When a robot overruns its turning range, a lug strikes a sliding block, which runs along this bar and folds a steel tube against the wall of a bracket. The bracket's two walls are each 22 mm thick, 324 mm apart over their outer faces, and bored 40.1 mm in line. The block is bored 40.2 and the crush tubes 41. A 12 mm hardened pin crosses the middle of each wall, through the bar's axis. The blow reaches 110 kN and lands 35 mm above that axis, and the bar must also tie the walls together with up to 55 kN. The place is dusty but dry. 400 a year.

The blow lands above the bar, so the bar is bent as well as pulled: 110 kN x 35 mm is 3.85 kNm at most. At 40 mm diameter the section modulus is 6,283 mm³, which gives up to 613 MPa, and the pull adds 44. Mild steel would stay bent and jam the block. Heat-treated 42CrMo4 of this size yields at about 750 MPa.

The bores leave little choice of diameter, so I use bright bar at 40 mm as it comes. It is faced to 324 mm, flush with the walls, and chamfered 1 mm to enter the bores. Zinc plating keeps rust off the slide.

The cross holes lie 11 mm from each end. They are 12.2 mm for a 12 mm pin, so they need only be drilled and still line up with the bracket. Outside each hole 4.9 mm of steel is left. Two planes 40 mm wide carry 55 kN there at 140 MPa in shear.

The part in build123d (millimetres):

```python
"""Stop bar."""

import math
from functools import cache
from typing import NamedTuple
from build123d import *

WAYS = {"+X": (1, 0, 0), "-X": (-1, 0, 0), "+Y": (0, 1, 0), "-Y": (0, -1, 0), "+Z": (0, 0, 1), "-Z": (0, 0, -1)}
PITCH = {3: 0.5, 4: 0.7, 5: 0.8, 6: 1, 8: 1.25, 10: 1.5, 12: 1.75, 16: 2, 18: 1.5, 24: 1.5}


def spot(way, level, a=0, b=0):
    """The plane that looks along way at that level; a and b are its origin's other two coordinates, in order."""
    origin = {"X": (level, a, b), "Y": (a, level, b), "Z": (a, b, level)}[way[1]]
    return Plane(origin, (0, 1, 0) if way[1] == "X" else (1, 0, 0), WAYS[way])


def grid(across, along):
    return tuple((a, b) for a in across for b in along)


class Holes(NamedTuple):
    """Like holes that open toward way at level. sink: diameter and height of a counterbore above that level."""
    way: str
    level: float
    points: tuple
    d: float
    depth: float
    kind: str = "through"  # through, blind, tap, tap through, ream, ream to floor, ream through
    sink: tuple = ()
    fine: float = 0  # a thread's pitch, if it isn't the usual one

    @property
    def pitch(self):
        return self.fine or PITCH.get(self.d, 0)

    @property
    def core(self):
        """The drill's diameter."""
        return self.d - (self.pitch if "tap" in self.kind else 0.2 if "ream" in self.kind else 0)

    @property
    def run_out(self):
        """How much deeper than its tap or reamer a blind hole is drilled."""
        return {"tap": 3 * self.pitch, "ream": 1}.get(self.kind, 0)

    def planes(self, lift=0):
        return [spot(self.way, self.level, *p).offset(lift) for p in self.points]


def oblong(x0, x1, y0, y1, corner=0):
    return (x0, y0, corner), (x1, y0, corner), (x1, y1, corner), (x0, y1, corner)


RING_GROOVE = (4, 2.5)
STOP_TRAVEL = 64
STOP_BAR = 40
CRUSH_TUBE, STOP_RING, STOP_SLIDER, STOP_WALL, STOP_TIE = (41, 46, 55), 4, 34, 22, (12, 55)
STOP_LONG = STOP_SLIDER + 2 * (STOP_TRAVEL + STOP_RING + CRUSH_TUBE[2] + STOP_WALL)
STOP_BAR_HOLES = Holes("-X", -STOP_BAR / 2, grid([0], [STOP_WALL / 2, STOP_LONG - STOP_WALL / 2]), STOP_TIE[0] + 0.2, STOP_BAR)
ADD, CUT = Mode.ADD, Mode.SUBTRACT


def outline(points):
    """A face through corners (x, y), each with an optional radius, or a chamfer if that is negative."""
    corners = []
    for before, here, after in zip([points[-1], *points], points, [*points[1:], points[0]]):
        p, size = Vector(here[:2]), here[2] if len(here) > 2 else 0
        u, v = (Vector(before[:2]) - p).normalized(), (Vector(after[:2]) - p).normalized()
        half = math.acos(max(-1, min(1, u.dot(v)))) / 2
        reach = size / math.tan(half) if size > 0 else -size
        crown = p + (u + v).normalized() * (size / math.sin(half) - size) if size > 0 else None
        corners.append((p + u * reach, crown, p + v * reach))
    edges = []
    for (a, crown, b), following in zip(corners, corners[1:] + corners[:1]):
        if (b - a).length > 1e-6:
            edges.append(Edge.make_line(a, b) if crown is None else Edge.make_three_point_arc(a, crown, b))
        if (following[0] - b).length > 1e-6:
            edges.append(Edge.make_line(b, following[0]))
    face = Face(Wire(edges))
    return face if face.normal_at().Z > 0 else Face(Wire([e.reversed() for e in edges[::-1]]))


def turned(points, at=Plane.XY, mode=ADD):
    """Revolves a profile of (radius, z) about the plane's normal."""
    revolve(at * (Plane.XZ * outline(points)), Axis(at.origin, at.z_dir), mode=mode)


def disc(radius, z0, z1, at=Plane.XY, mode=ADD, bore=0):
    turned(oblong(bore, radius, z0, z1), at, mode)


def drill(*patterns):
    """Cuts Holes."""
    for h in patterns:
        r, core, floor = h.d / 2, h.core / 2, -h.depth - h.run_out
        top = [(0, h.sink[1]), (h.sink[0] / 2, h.sink[1]), (h.sink[0] / 2, 0)] if h.sink else [(0, 0)]
        pilot = [(core, -h.depth), (core, floor)] if h.run_out else []
        cutter = Solid.revolve(Plane.XZ * outline([*top, (r, 0), (r, -h.depth), *pilot, (0, floor)]), 360, Axis.Z)
        with Locations(*h.planes()):
            add(cutter, mode=CUT)


def groove_span(seal):
    wide, deep = RING_GROOVE
    return sorted((seal.z, seal.z - seal.face * deep)) if seal.face else (seal.z - wide / 2, seal.z + wide / 2)


def grooves(*seals):
    for seal in seals:
        disc(seal.bore / 2 + RING_GROOVE[0 if seal.face else 1], *groove_span(seal), mode=CUT, bore=seal.bore / 2)


def revolved(points, *holes, seals=()):
    """A plain turned piece."""
    with BuildPart() as piece:
        turned(points)
        drill(*holes)
        grooves(*seals)
    return piece.part


@cache
def make_stop_bar():
    return revolved([(0, 0), (STOP_BAR / 2, 0, -1), (STOP_BAR / 2, STOP_LONG, -1), (0, STOP_LONG)], STOP_BAR_HOLES)


result = make_stop_bar()
```
